Lift for one corner of a small toy quadcopter: 0.21 N hovering at about 11,300 rpm, and 0.35 N at 14,400. The rotor turns clockwise seen from above, and the drive gives 2.5 mN m steadily.

Measured from the flat roof of the gear housing below, which is 16 mm across, the steel shaft ends at 8.0 mm at rest; lift raises it by its end float of 0.35 mm. It is 1.4 mm over its straight knurl, held to ±0.023 mm. A guard ring of inner radius 34.8 mm surrounds the blades, with its top at 4.7 mm; keep the tips at least 3 mm from it.

Owners pull the propeller off and push on a new one with their fingers, so no tool and no loose parts. Blades will strike walls, hair and fingers. We need 400,000 of this hand a year.

Lift at a modest speed inside a fixed ring calls for blade area, so there are four broad blades, 63 mm across. This leaves over 3 mm to the ring. Chord falls from about 11.6 mm a third of the way out to 6.4 mm near the tip, and pitch from about 27° to 17°, since the outer blade moves faster.

I mould it in PP, which bends when it strikes something. The blades thin from 1.2 to 0.75 mm, with edges of about 0.5 mm.

The 6 mm hub has a blind bore, and the shaft's end in it sets the height: the hub's foot stands 0.7 mm above the roof, and runs at 1.05 mm once lift has taken up the shaft's end float. Most of the bore is a 1.44 mm slip guide, which keeps the propeller straight as it goes on. Only the last 2 mm, at 1.33 mm, grip the knurl. That bore must be held to ±0.031 mm; with the knurl's ±0.023 mm, the interference of 0.07 mm then stays between 0.016 and 0.124 mm. I estimate 25 N to push on or pull off at the drawn sizes, and so about 6 to 44 N at the limits, to be tested at both; lift is only 0.35 N.

CAD program (FreeCAD, mm):

```python
"""Propeller A, on the rotor's axis. The flat roof of the gear housing lies at z = 27.3."""

import math
import FreeCAD as App
import Part
from FreeCAD import Vector

LEAD_IN = 0.3
KNURL_PRESS = 0.07  # interference of the shaft's knurl in the hub
KNURL_D = 1.4
SHAFT_TOP = 35.3
HUB_D, HUB_Z, HUB_TOP, BLADES = 6, 28, 38, 4
HUB_GRIP, HUB_PLAY = 2, 0.04  # the knurl bites this length, above a slip guide: about 25 N on and off
BLADE = [(2.1, 1.8, 32.8, -1.8, 29.2, 1.2, 0.1), (7.3, 4.5, 33.7, -4.5, 28.6, 1, 0.2), (10.3, 4.3, 33.5, -6.1, 28.3, 0.9, 0.3),
         (30.8, 3, 31.8, -3.1, 29.9, 0.8, 0.2), (31.4, 2.4, 31.6, -2.6, 30.1, 0.75, 0.15)]
BLADE_EDGE = 0.5


def bore(d, z0, z1, lead=LEAD_IN):
    """A straight hole from its mouth at z0, with a lead-in."""
    points = [(0, z0), (d / 2 + lead, z0), (d / 2, z0 + lead), (d / 2, z1), (0, z1), (0, z0)]
    profile = Part.Face(Part.makePolygon([Vector(x, 0, z) for x, z in points]))
    return profile.revolve(Vector(0, 0, 0), Vector(0, 0, 1), 360)


def blade_arcs(station, turning):
    """The back and the face of a blade at one station, each as three points from leading to trailing edge."""
    r, lead_y, lead_z, trail_y, trail_z, thick, camber = station
    stretch = math.hypot(1, (lead_z - trail_z) / (lead_y - trail_y))
    return [[Vector(r, turning * lead_y, lead_z + side * BLADE_EDGE * stretch / 2),
             Vector(r, turning * (lead_y + trail_y) / 2, (lead_z + trail_z) / 2 + camber + side * thick * stretch / 2),
             Vector(r, turning * trail_y, trail_z + side * BLADE_EDGE * stretch / 2)] for side in (1, -1)]


def spline(points):
    curve = Part.BSplineCurve()
    curve.interpolate(points)
    return curve.toShape()


def blade(turning):
    sections = []
    for back, face in (blade_arcs(station, turning) for station in BLADE):
        sections.append(Part.Wire([spline(back), Part.makeLine(back[2], face[2]), spline(face[::-1]), Part.makeLine(face[0], back[0])]))
    return Part.makeLoft(sections, True, True)


def hub():
    r = HUB_D / 2 - 0.1
    shoulder, tip = Vector(r, 0, HUB_TOP - r), Vector(0, 0, HUB_TOP)
    middle = Vector(r * math.sqrt(0.5), 0, HUB_TOP - r + r * math.sqrt(0.5))
    foot, rim = Vector(0, 0, HUB_Z), Vector(HUB_D / 2, 0, HUB_Z)
    profile = Part.Wire([Part.makeLine(tip, foot), Part.makeLine(foot, rim), Part.makeLine(rim, shoulder),
                         Part.Arc(shoulder, middle, tip).toShape()])
    return Part.Face(profile).revolve(Vector(0, 0, 0), Vector(0, 0, 1), 360)


def propeller(turning):
    one = blade(turning)
    prop = hub().multiFuse([one.rotated(Vector(0, 0, 0), Vector(0, 0, 1), i * 360 / BLADES) for i in range(BLADES)])
    # Guide and grip for the shaft, whose end sets the propeller's height
    prop = prop.cut(bore(KNURL_D + HUB_PLAY, HUB_Z, SHAFT_TOP - HUB_GRIP))
    return prop.cut(bore(KNURL_D - KNURL_PRESS, SHAFT_TOP - HUB_GRIP, SHAFT_TOP, lead=0.05))


def make_propeller_a():
    """Clockwise from above."""
    return propeller(-1)


result = make_propeller_a()
Part.show(result)
```
